In a fluid coupling, oil flung from a motor-driven impeller turns this wheel, which drives a vacuum pump's rotor. Sizes in mm from the face of the rotor's bearing.

- Rotor shaft: 28 diameter, with a key 8 × 7 × 25 centred at 15. A 42 washer, 4 thick, presses at 58, under a 38 nut, 12 thick, that a spanner must reach.
- Impeller: face at 64, 20 radial vanes, pockets 15 deep from radius 28 to 57.5. Its 44 bore, clear to 77, takes the nut. It has its own bearings and must never touch this wheel.
- A shell turns with the impeller: 63.5 inside radius, back wall at 38, with an eye of radius 43.5.
- A fixed oil tube, 18 outside, enters through the eye, 32.25 off the axis, and ends at 39.
- Up to 9.9 N m, from standstill to 2,800 rpm.
- PFPE oil, up to about 120 °C.
- Yearly quantity: 800.

Oil must pass smoothly from one wheel to the other, so the pockets mirror the impeller's: radius 28 to 57.5 and 15 mm deep, with a rounded floor. I use 18 vanes against its 20. Only two pairs then line up at a time; with 20, all would meet at once and the torque would pulse.

Nothing shared holds the wheels in line, so they stay apart: 2 mm at the face, 2 mm round the rim and 5 mm behind. The 42 mm hub passes the oil tube with 2.25 mm to spare.

The washer lies in a recess 4 mm deep, flush with the wheel's face. The whole nut therefore stands outside, where a spanner can reach it. It ends at 74, in the impeller's bore, with 3 mm to spare round it and beyond it.

A356 is light and casts well in a metal die. The vanes are 2.6 mm thick at the face and widen by 2° a side, so that they leave the die; the rest is turned. The key presses on the hub with 9.9 / 0.014 = 710 N over 17 × 2.7 mm, or 15 MPa, which aluminium bears.

The model, in CadQuery:

```python
"""Coupling runner."""

from math import radians, tan
import cadquery as cq

PAD_STOCK = 2  # skimmed off the cast face, where the vanes are VANE_T thick
HUB_BORE = 28
HUB_OD = 42
FIXED_BEARING_AT = 177
FIXED_W = 16
DRIVE_HUB_AT = FIXED_BEARING_AT + FIXED_W
WASHER_T = 4
KEY_W = 8
KEY_H = 7
KEYWAY_DEPTH = 3.3
KEYWAY_R = 0.5
COUPLING_AT = 256
COUPLING_GAP = 2
CIRCUIT_IN = 28
CIRCUIT_OUT = 57.5
BOWL_DEPTH, BOWL_R, BOWL_WALL = 15, 13, 4
RUNNER_VANES = 18
VANE_T = 2.5
VANE_DRAFT = 2
VANE_ROOT = 2
SHELL_R = CIRCUIT_OUT + BOWL_WALL + COUPLING_GAP
IMPELLER_AT = COUPLING_AT + COUPLING_GAP / 2
RUNNER_HUB_END_AT, WASHER_RECESS_R = IMPELLER_AT - COUPLING_GAP - WASHER_T, 24  # the whole nut stands out of the runner, for spanner and key


def keyway(z0, z1):
    """DIN 6885 keyway in a hub."""
    return (
        cq.Workplane("XY", origin=(0, HUB_BORE / 2 + KEYWAY_DEPTH - KEY_H / 2, z0))
        .rect(KEY_W, KEY_H)
        .extrude(z1 - z0)
        .edges("|Z")
        .fillet(KEYWAY_R)
    )


def vane_pocket(count):
    """One pocket of a wheel's half of the oil circuit, sunk into z > 0 between two drafted radial vanes."""
    lead, pitch, slope = 7, 360 / count, tan(radians(VANE_DRAFT))
    bowl = [(CIRCUIT_IN - 0.2, -lead), (CIRCUIT_OUT + 0.2, -lead), (CIRCUIT_OUT - 0.8, BOWL_DEPTH), (CIRCUIT_IN + 0.8, BOWL_DEPTH)]
    section = cq.Sketch().polygon(bowl + bowl[:1]).vertices(">Y").fillet(BOWL_R).reset()
    vane_points = [(side * (VANE_T / 2 + (z + PAD_STOCK) * slope), z) for side in (1, -1) for z in (-lead, BOWL_DEPTH + 1)[::side]]
    vane = cq.Workplane("YZ").polyline(vane_points).close().extrude(SHELL_R)
    return (
        cq.Workplane("XZ")
        .placeSketch(section)
        .revolve(pitch, (0, 0, 0), (0, 1, 0))
        .cut(vane)
        .cut(vane.rotate((0, 0, 0), (0, 0, 1), pitch))
        .faces("%PLANE and (not |Z)")
        .edges("not <Z")
        .fillet(VANE_ROOT)
    )


RUNNER_FACE = IMPELLER_AT - COUPLING_GAP - DRIVE_HUB_AT

hub_end, r, hub, rim = RUNNER_HUB_END_AT - DRIVE_HUB_AT, HUB_BORE / 2, HUB_OD / 2, CIRCUIT_OUT + BOWL_WALL
back = RUNNER_FACE - BOWL_DEPTH - BOWL_WALL
back_r = BOWL_R + BOWL_WALL - 1

runner = (
    cq.Workplane("XZ")
    .moveTo(r + 0.5, 0)
    .lineTo(hub, 0)
    .lineTo(hub, back - 5)
    .tangentArcPoint((5, 5))
    .lineTo(rim - back_r, back)
    .tangentArcPoint((back_r, back_r))
    .lineTo(rim, RUNNER_FACE)
    .lineTo(WASHER_RECESS_R, RUNNER_FACE)
    .lineTo(WASHER_RECESS_R, hub_end + 1)
    .tangentArcPoint((-1, -1))
    .lineTo(r, hub_end)
    .lineTo(r, 0.5)
    .close()
    .revolve(360, (0, 0, 0), (0, 1, 0))
)

pocket = vane_pocket(RUNNER_VANES).rotate((0, 0, 0), (1, 0, 0), 180).translate((0, 0, RUNNER_FACE))
for k in range(RUNNER_VANES):
    runner = runner.cut(pocket.rotate((0, 0, 0), (0, 0, 1), k * 360 / RUNNER_VANES))

result = runner.cut(keyway(0, hub_end))
```
